This upper shell of a 2.5-inch server SSD passes 18 W from the chips to air at 35 °C and 1 l/s, and must stay below 70 °C. Positions are from the middle of the drive's lower edge at the plug end (x forwards, z up). The outline is 100.2 × 69.85 mm, 15 high at most; M3 mounting threads belong at x 14 and 90.6, in the sides at z 3 and in the base at y ±30.86, for screws 3 deep. The lower shell's rim is at z 6.7; its six spigots, 3.8 across, ending at z 6.3 and tapped M2, stand at x 27.6, 52.8 and 78.8, y ±16.16. Two rests, 3 across, carry the board from below at x 11, y ±25 and want a counterpart above. At the mounting threads the lower shell and the board are notched for lugs 5 mm wide. The board's top is at z 4.1 and the chips' at 5.5, under 1.5 mm pads that want a 20% squeeze. A name plate, 35.4 × 54.6 × 0.5, sits at x 65.1 with its underside at z 14. Yearly need: 200,000.

Heat and mass point to aluminium. With this many fins, lugs and bosses, 200,000 a year pays for a die-casting tool, so I take A380, then drill, tap and paint it.

The roof's underside lies at z 6.7. That leaves 1.2 mm over the chips and squeezes the pads by 0.3 mm. The roof is 1.3 mm thick and carries 18 fins across in 7 rows, at 4.04 and 15 mm pitch. A full one is 10 mm long and 1 mm thick at its tip, with 3° of draft, and ends at z 14.9 to leave room for paint. The gaps between rows let the air start afresh on each fin.

Six bosses reach down to the board at z 4.1, hollow to take the spigots. Four lugs, 5 mm wide, run down to the base and hold the M3 threads with about 0.9 mm of wall. Under the name plate the fins stop at z 14, so air passes beneath; fin ends and posts left at full height keep the plate from sliding lengthwise. Beside the screws the fins are cut short.

The part in FreeCAD (millimetres):

```python
"""Finned case."""

import math

import FreeCAD as App
import Part
from FreeCAD import Vector

DRIVE_L, DRIVE_W, DRIVE_H, DRIVE_R = 100.2, 69.85, 15, 3
SIDE = DRIVE_W / 2
MOUNT_X, MOUNT_Y, MOUNT_Z = (14, 90.6), 30.86, 3
SIDE_THREAD, BASE_THREAD = (3, 2.5, 4.3, 5.1, 3.5), (3, 2.5, 4.6, 5.4, 3.5)  # size, tap drill, thread depth, drill depth, lead-in
ROOF, FIN_T, FIN_L, FIN_DRAFT, FIN_TIP, FIN_ROOT = 8, 1, 10, 3, 0.3, 0.5
FIN_TOP = DRIVE_H - 0.1  # the standard's height is a maximum: fins and labels leave room for coat and glue
FIN_Y = [(k - 8.5) * 4.04 for k in range(18)]
FIN_X = [DRIVE_L / 2 + (k - 3) * 15 for k in range(7)]
POST_L, POST_W, POST_Y = 2, 5.2, (-24.2, 0, 24.2)
LUG_W = 5
PLATE_X = FIN_X[4]
PLATE_L = 35.4
PLATE_W = 54.6
PLATE_Z = 14
SEAM = 6.7
SCREW_X, SCREW_SEAT = (27.6, 52.8, 78.8), 4.4  # one pair beside the controller, deep between the fins; two under the label plate
SCREWS = [(x, y) for x in SCREW_X for y in (-16.16, 16.16)]
BOSS_D = 6.6
SPIGOT_D = 3.8
SCREW_CLEAR = 2.4
RESTS, REST_D = [(11, -25), (11, 25)], 3  # they pinch the board behind the plug
PLUG_Z = 3.5
BOARD_T = 1.2
BOARD_TOP = PLUG_Z + BOARD_T / 2


def tapped_hole(size, drill, thread, depth, lead):
    """The room of a blind tapped hole, down from its mouth."""
    points = [(0, 0.2), (lead / 2 + 0.2, 0.2), (size / 2, (size - lead) / 2), (size / 2, -thread), (drill / 2, -thread), (drill / 2, -depth),
              (0, -depth - 0.3 * drill), (0, 0.2)]
    profile = Part.Face(Part.makePolygon([Vector(x, 0, z) for x, z in points]))
    return profile.revolve(Vector(0, 0, 0), Vector(0, 0, 1), 360)


def cones(points, z, bottom, top, height):
    """Upright cones at the points, by their bottom and top radii."""
    return [Part.makeCone(bottom, top, height, Vector(x, y, z)) for x, y in points]


def fin(length, width):
    """A drafted fin with a rounded tip and a filleted root, by the size of its tip."""
    height = FIN_TOP - ROOF
    spread = 2 * height * math.tan(math.radians(FIN_DRAFT))
    foot_x, foot_y = (length + spread) / 2, (width + spread) / 2
    # upright edges left square
    body = Part.makeWedge(-foot_x, ROOF, -foot_y, -width / 2, -length / 2, foot_x, FIN_TOP, foot_y, width / 2, length / 2)
    body = body.rotated(Vector(0, 0, 0), Vector(1, 0, 0), 90)
    body = body.makeFillet(FIN_TIP, [e for e in body.Edges if e.CenterOfMass.z > FIN_TOP - 0.01])

    body = body.fuse(Part.makeBox(length + 4, width + 4, 1, Vector(-length / 2 - 2, -width / 2 - 2, ROOF - 1)))
    root = []
    for edge in body.Edges:
        c = edge.CenterOfMass
        if abs(c.x) < length / 2 + 1 and abs(c.y) < width / 2 + 1 and abs(c.z - ROOF) < 0.1:
            root.append(edge)
    body = body.makeFillet(FIN_ROOT, root)
    return body.cut(Part.makeBox(length + 6, width + 6, 2, Vector(-length / 2 - 3, -width / 2 - 3, ROOF - 2)))


def lug_plan(inset, z):
    """The plan of a mounting lug about its hole, shrunk by an inset."""
    r, reach = LUG_W / 2 - inset, SIDE - MOUNT_Y - inset
    arc = Part.Arc(Vector(-r, 0, z), Vector(0, -r, z), Vector(r, 0, z)).toShape()
    sides = Part.makePolygon([Vector(r, 0, z), Vector(r, reach, z), Vector(-r, reach, z), Vector(-r, 0, z)])
    return Part.Wire([arc] + sides.Edges)


def outline(inset, z):
    """The plan of the case, shrunk by an inset."""
    x, y = DRIVE_L - DRIVE_R, SIDE - DRIVE_R
    centres = [(x, y), (DRIVE_R, y), (DRIVE_R, -y), (x, -y)]
    arcs = [
        Part.makeCircle(DRIVE_R - inset, Vector(u, v, z), Vector(0, 0, 1), 90 * k, 90 * k + 90)
        for k, (u, v) in enumerate(centres)
    ]
    edges = []
    for k, arc in enumerate(arcs):
        edges += [Part.makeLine(arcs[k - 1].Vertexes[-1].Point, arc.Vertexes[0].Point), arc]
    return Part.Wire(edges)


def fin_field(envelope):
    """All fins and posts: trimmed at the case's rim, lowered under the label plate, cut short at the screws."""
    post_x = (FIN_X[3] - (FIN_L - POST_L) / 2, FIN_X[5] + (FIN_L - POST_L) / 2)
    long, stub, post = fin(FIN_L, FIN_T), fin(POST_L, FIN_T), fin(POST_L, POST_W)
    seat_l, seat_w = PLATE_L + 0.5, PLATE_W + 0.4
    seat = Part.makeBox(seat_l, seat_w, 1, Vector(PLATE_X - seat_l / 2, -seat_w / 2, PLATE_Z))
    heads = cones(SCREWS[:2], ROOF, SCREW_SEAT / 2, SCREW_SEAT / 2 + 0.05, 1)
    fins = [post.translated(Vector(x, y, 0)) for x in post_x for y in POST_Y]
    for x in FIN_X:
        for y in FIN_Y:
            one = long.translated(Vector(x, y, 0))
            if any(abs(x - u) < FIN_L / 2 and abs(y - v) < 3 for u, v in SCREWS):
                one = stub.translated(Vector(post_x[x > PLATE_X], y, 0))
            elif x in FIN_X[1:3] and any(abs(y - v) < 3 for _, v in SCREWS):
                one = one.cut(heads)
            elif x in FIN_X[3:6] and abs(y) < PLATE_W / 2:
                one = one.cut(seat)
            elif x in (FIN_X[0], FIN_X[-1]) or y in (FIN_Y[0], FIN_Y[-1]):
                one = one.common(envelope)
            fins.append(one)
    return fins


machined = True

case = Part.Face(outline(0, SEAM)).extrude(Vector(0, 0, ROOF - SEAM))

lug = Part.makeLoft([lug_plan(SEAM * math.tan(math.radians(1)), 0), lug_plan(0, SEAM)], True, True)
base_edges = [e for e in lug.Edges if e.CenterOfMass.z < 0.01]
lug = lug.makeChamfer(0.6, [max(base_edges, key=lambda e: e.CenterOfMass.y)])
mirrored = lug.mirror(Vector(0, 0, 0), Vector(0, 1, 0))
for x in MOUNT_X:
    case = case.fuse([lug.translated(Vector(x, MOUNT_Y, 0)), mirrored.translated(Vector(x, -MOUNT_Y, 0))])

# bosses that clamp the board
case = case.fuse(cones(SCREWS, BOARD_TOP, BOSS_D / 2 - 0.1, BOSS_D / 2, SEAM - BOARD_TOP))
case = case.cut(cones(SCREWS, BOARD_TOP, SPIGOT_D / 2 + 0.3, SPIGOT_D / 2 + 0.1, SEAM - BOARD_TOP))
case = case.fuse(cones(RESTS, BOARD_TOP, REST_D / 2 - 0.1, REST_D / 2, SEAM - BOARD_TOP))

if machined:
    case = case.cut([Part.makeCylinder(SCREW_CLEAR / 2, ROOF - SEAM, Vector(x, y, SEAM)) for x, y in SCREWS])
    base_hole = tapped_hole(*BASE_THREAD).rotated(Vector(0, 0, 0), Vector(1, 0, 0), 180)
    side_hole = tapped_hole(*SIDE_THREAD)
    for x in MOUNT_X:
        for side in (-1, 1):
            case = case.cut(base_hole.translated(Vector(x, side * MOUNT_Y, 0)))
            turned = side_hole.rotated(Vector(0, 0, 0), Vector(1, 0, 0), -90 * side)
            case = case.cut(turned.translated(Vector(x, side * SIDE, MOUNT_Z)))

envelope = Part.makeLoft([outline(0, SEAM), outline((DRIVE_H - SEAM) * math.tan(math.radians(1)), DRIVE_H)], True, True)
result = case.fuse(fin_field(envelope)).removeSplitter()
Part.show(result)
```
